A robot arm's swing joint ends its travel when a cast lug on the turning part runs at a cast post on the base, and something must cushion the blow from either side, at an estimated 13 kN in a crash at full speed. Measured from the swing axis, the post grows out of a wall of 85 mm radius, with 3.5 mm fillets where they meet, and ends at 101 mm, its flanks lie 4.7° each side of its centreline, and it has an M4 thread in its rear face, 6 mm above the ledge at its foot; the lug covers radii of 86.5 to 105 mm, reaches down to 1 mm above the ledge, and must be met when its face is 10° from the centreline. The turning plate passes 13 mm above the ledge, spilt drink may reach the place, and 50 stations are built a year.

One piece astride the post serves both directions and needs one screw. It is a U of polyurethane, 95 Shore A: two legs fill the 5.3° between post and lug, about 9 mm thick at mid-radius, and a 5 mm back joins them behind the post. The legs' outer flanks lie on the 10° lines, so the lug meets them flat.

The thickness is 12 mm, which leaves 1 mm under the turning plate. The lug then overlaps it by 11 mm, and a crash presses with 13,000 / (18.5 × 11) = 64 MPa. That is more than the buffer should take repeatedly, so it is renewed after a crash at speed, by taking out the M4 screw.

The outline is cut by water jet from cast sheet, so no mould is needed. A laser would char polyurethane of this thickness and give off poisonous fumes. Only the 4.5 mm screw hole, through the back at mid-thickness, is drilled.

The model, in OpenSCAD:

```openscad
// Swing buffer. Polyurethane of 95 Shore A, astride the post; it is renewed after a crash at speed

$fn = 96;
eps = 0.01;

SWING_RANGE = 165;
CLEAR_4 = 4.5;  // clearance hole
SWING_LUG_HALF = 4.5;
STOP_POST = [85, 101];
STOP_POST_HALF = 4.7;
OVERRUN = 0.5;
SWING_BUFFER_T = 12;
SWING_BUFFER_BACK = 5;

back = STOP_POST[1] + SWING_BUFFER_BACK;
half = back * tan(180 - SWING_RANGE - OVERRUN - SWING_LUG_HALF);

// The outline of the wall and its post above the ledge.
module stop_post() {
    flank = tan(STOP_POST_HALF);
    offset(r = -3.5) offset(delta = 3.5) {
        circle(STOP_POST[0], $fn = 720);
        polygon([
            [0, 0],
            [-STOP_POST[1], STOP_POST[1] * flank],
            [-STOP_POST[1], -STOP_POST[1] * flank]
        ]);
    }
}

module buffer() {
    difference() {
        linear_extrude(SWING_BUFFER_T)
            difference() {
                offset(r = 2) offset(delta = -2)
                    polygon([[0, 0], [-back, half], [-back, -half]]);
                stop_post();
            }
        translate([-back - eps, 0, SWING_BUFFER_T / 2])
            rotate([0, 90, 0])
                cylinder(d = CLEAR_4, h = SWING_BUFFER_BACK + 2 * eps);
    }
}

buffer();
```
